- Holds four trigger blades at their spacing while a power module is potted. Hard resin then surrounds carrier and blades.
- Datum: centre of the blade row, x across, y toward the module's middle; heights from the carrier's rests in the housing.
- Blades: brass, 0.8 mm thick in x and 2.8 mm wide, upright at x = ±2.8 and ±6.8 mm. Each has a tail 1.6 mm high, centred at 1.6 mm height, which runs to y = 5.5 mm. A 1.2 mm hole pierces each blade at 2.1 mm height.
- Leads are soldered to the tail tips from above, before potting.
- Room: housing walls 16.6 mm apart, end wall and guides at y = ±2.6 mm, cover from 3.5 mm height.
- A plug loads a blade with 53 N either way, once the resin is hard.
- 1,800 V between the two pairs.
- 200,000 modules a year, one carrier each.

Four loose blades could not keep their pitch while resin is poured, so I mould them into one bar of glass-filled PBT. Plastic flows through the hole in each blade and locks it. Even if that peg alone took a plug's 53 N, its two faces would see 53 / 2.26 mm² = 23 MPa.

The bar is 16.4 × 5 mm, which leaves 0.1 mm to the housing on every side. It drops in freely, yet the blades stand where the plugs expect them.

A height of 3.2 mm puts 0.8 mm of plastic above and below the tails and stays 0.3 mm under the cover. The tails stick out 3 mm, so a soldering iron reaches their tips without touching the plastic.

The mould parts at mid-height of the tails, where they leave the bar, and the sides have 1° of draft both ways. Between the two pairs lies 4.8 mm of plastic for the 1,800 V.

The model, in CadQuery:

```python
"""Tab carrier. It spaces the tabs until the resin has set round it. z = 0 is its mid-height, 1.6 mm above the rests."""

from math import radians, tan
import cadquery as cq

DRAFT = 0.5
PLAY = 0.1
INNER_R = 0.8
ROOM_W = 16.6
REST_Z = 13.4
TAB_W = 2.8
TAB_T = 0.8
TAB_XS = (-6.8, -2.8, 2.8, 6.8)
TAB_TOP = 29
TAB_HOLE, TAB_HOLE_DOWN, TAB_CUT, TAB_LEAD, TAB_ANGLE = 1.2, 1.8, 0.5, 0.8, 12
TAB_BEVEL = TAB_LEAD * tan(radians(TAB_ANGLE))
TAIL_W, TAIL_L, KEY_UP, CARRIER_L, CARRIER_H = 1.6, 5.5, 0.5, 5, 3.2
CARRIER_Z = REST_Z + CARRIER_H / 2
TAB_L = TAB_TOP - CARRIER_Z
TAB = [(-TAB_W / 2, -TAIL_W / 2), (TAIL_L, -TAIL_W / 2), (TAIL_L, TAIL_W / 2), (TAB_W / 2, TAIL_W / 2),
       (TAB_W / 2, TAB_L - TAB_LEAD), (TAB_W / 2 - TAB_CUT, TAB_L), (TAB_CUT - TAB_W / 2, TAB_L), (-TAB_W / 2, TAB_L - TAB_LEAD)]
TAB_PLACES = [cq.Location(cq.Plane.named("YZ", (x, 0, 0))) for x in TAB_XS]


def make_control_tab():
    """A pierced blade along y with a bevelled tip; its lower hole and its solder tail key it in the carrier."""
    blade = (
        cq.Workplane("XY", origin=(0, 0, -TAB_T / 2))
        .polyline(TAB).close()
        .extrude(TAB_T)
        .edges("|Z").filter(lambda e: e.Center().y < TAIL_W).fillet(TAB_T / 2)
        .pushPoints([(0, TAB_L - TAB_HOLE_DOWN), (0, KEY_UP)])
        .circle(TAB_HOLE / 2)
        .cutThruAll()
    )
    bevel = (
        cq.Workplane("YZ", origin=(-TAB_W, 0, 0))
        .polyline([(TAB_L, TAB_T / 2 - TAB_BEVEL), (TAB_L, TAB_T / 2), (TAB_L - TAB_LEAD, TAB_T / 2)]).close()
        .extrude(2 * TAB_W)
    )
    return blade.cut(bevel).cut(bevel.mirror("XY"))


tab = make_control_tab()
outline = cq.Sketch().rect(ROOM_W - 2 * PLAY, CARRIER_L).vertices().fillet(INNER_R - PLAY).reset()
carrier = (
    cq.Workplane("XY")
    .placeSketch(outline)
    .extrude(CARRIER_H / 2, taper=2 * DRAFT)
    .mirror("XY", union=True)
)
for place in TAB_PLACES:
    carrier = carrier.cut(cq.Workplane(obj=tab.val().moved(place)))

result = carrier
```
